- Carries up to 1.1 N m in a servo's third reduction, 4:1, at 165 rpm.
- Datum: the wheel's axis and upper face; depths count downward.
- Driver: 9 teeth, module 0.4, 20°, shift +0.5, 9 mm away, from 0 to 2.7 mm deep.
- Driven on the same axis: an 11-tooth pinion, module 0.5, shift +0.5, its teeth turned down to 5.91 mm over the first 2.25 mm, then a shoulder.
- Above: a fixed bronze bush, 4 mm across, limits its rise to 0.1 mm. A ball bearing 13 mm across, 11 mm away, also starts 0.1 mm above the datum and overhangs the rim, which must not touch it.
- Beside: a shaft 7 mm across, 11 mm away.
- Below: other gears from 2.7 mm deep.
- Lithium grease, stalls and reversals; 50,000 a year.

At stall the teeth see 1.1 / 0.0072 = 153 N, so this wheel needs most of the face that the space gives. With a hub 0.15 mm high, a 2.1 mm face ends 2.25 mm deep and stays 0.45 mm above the gears below. The material is 420 stainless, hobbed and then hardened to 54 HRC.

It has 36 teeth, with a shift of -0.5 to keep the 9 mm centres. The shaft beside it leaves a radius of 7.5 mm. The tips are cut 0.1 mm smaller in diameter, to 14.7 mm, which leaves 0.15 mm of clearance.

1.1 N m is too much to trust to a press on so short a seat. The hole is broached to the pinion's tooth form, 5.9 mm across, and eleven teeth share about 410 N. The 0.01 mm press just centres it. The pinion's end, flush with the 7 mm hub, runs against the bush.

The part in FreeCAD (millimetres):

```python
"""Third wheel, drawn upside down: z = 0 is its upper face, and z counts the depth."""

from math import acos, cos, pi, radians, sin, tan
import FreeCAD as App
import Part
from FreeCAD import Vector


class Gear:
    def __init__(self, module, teeth, shift, topping=0, backlash=0.015):
        self.module = module
        self.teeth = teeth
        self.shift = shift
        self.topping = topping  # taken off the tip diameter
        self.backlash = backlash

    @property
    def tip_d(self):
        return round(self.module * (self.teeth + 2 + 2 * self.shift) - self.topping, 2)

    @property
    def core_d(self):
        """The stock drill that just clears the roots."""
        return round(self.module * (self.teeth - 2.5 + 2 * self.shift) + 0.15, 1)


wheel_3 = Gear(0.4, 36, -0.5, 0.1, 0.01)
pinion_3 = Gear(0.5, 11, 0.5, 0.05, 0.01)
pressure_angle = 20
bore_chamfer = 0.1
hub_d = 7
hub_h = 0.15
wheel_3_face, wheel_3_bore = 2.1, 5.9
origin, z_axis = Vector(0, 0, 0), Vector(0, 0, 1)


def half_section(points):
    """The section of a turned piece, from (diameter, z) points."""
    corners = [Vector(d / 2, 0, z) for d, z in points]
    return Part.Face(Part.makePolygon(corners + corners[:1]))


def tooth_gaps(gear, height):
    """The gaps of an involute gear that has a tooth on +x."""
    alpha, pitch_r = radians(pressure_angle), gear.module * gear.teeth / 2
    base_r, root_r = pitch_r * cos(alpha), pitch_r - gear.module * (1.25 - gear.shift)
    foot_r, outer_r = root_r + 0.1 * gear.module, gear.tip_d / 2 + 0.02 * gear.module
    gap = gear.module * (pi / 2 - 2 * gear.shift * tan(alpha)) + gear.backlash

    def flank(r, side):
        roll = acos(min(base_r / r, 1))
        angle = gap / (2 * pitch_r) + tan(roll) - roll - tan(alpha) + alpha
        return Vector(r * cos(angle), side * r * sin(angle), 0)

    start_r = max(base_r, foot_r)
    sides = []
    for side in (1, -1):
        curve = Part.BSplineCurve()
        curve.interpolate([flank(start_r + (outer_r - start_r) * (k / 5) ** 1.5, side) for k in range(6)])
        edges = [curve.toShape()]
        if start_r > foot_r:
            edges.append(Part.LineSegment(flank(start_r, side), flank(foot_r, side)).toShape())
        sides.append(edges)
    root = Part.Arc(flank(foot_r, 1), Vector(root_r, 0, 0), flank(foot_r, -1)).toShape()
    mouth = Part.makePolygon([flank(outer_r, -1), Vector(outer_r + gear.module, 0, 0), flank(outer_r, 1)])
    outline = Part.Wire(sides[0] + [root] + sides[1][::-1] + mouth.Edges)
    one = Part.Face(outline).extrude(Vector(0, 0, height))
    return [one.rotated(origin, z_axis, (k + 0.5) * 360 / gear.teeth) for k in range(gear.teeth)]


def toothed_hole(pinion, d, height):
    """The broached hole of a wheel, which meshes all round with its pinion's stub."""
    # the seam of the cylinder lies in a gap
    hole = Part.makeCylinder(d / 2, height).rotated(origin, z_axis, 180 / pinion.teeth)
    return hole.cut(tooth_gaps(Gear(pinion.module, pinion.teeth, pinion.shift, pinion.topping, 0), height))


def core_points(pinion, bore, z0, z1):
    """The hole that is drilled for the broach, countersunk past its teeth, from the top down."""
    mouth = bore + 2 * bore_chamfer
    return [(mouth, z1), (pinion.core_d, z1 - (mouth - pinion.core_d) / 2), (pinion.core_d, z0)]


gear = wheel_3
face = wheel_3_face
pinion = pinion_3
bore = wheel_3_bore

top = hub_h + face
section = half_section([(hub_d, 0), (hub_d, hub_h), (gear.tip_d, hub_h), (gear.tip_d, top), *core_points(pinion, bore, 0, top)])
# the seam of the rim lies in a gap
wheel = section.revolve(origin, z_axis, 360).rotated(origin, z_axis, 180 / gear.teeth)
wheel = wheel.cut(toothed_hole(pinion, bore, top))
wheel = wheel.cut(tooth_gaps(gear, top))

result = wheel
Part.show(result)
```
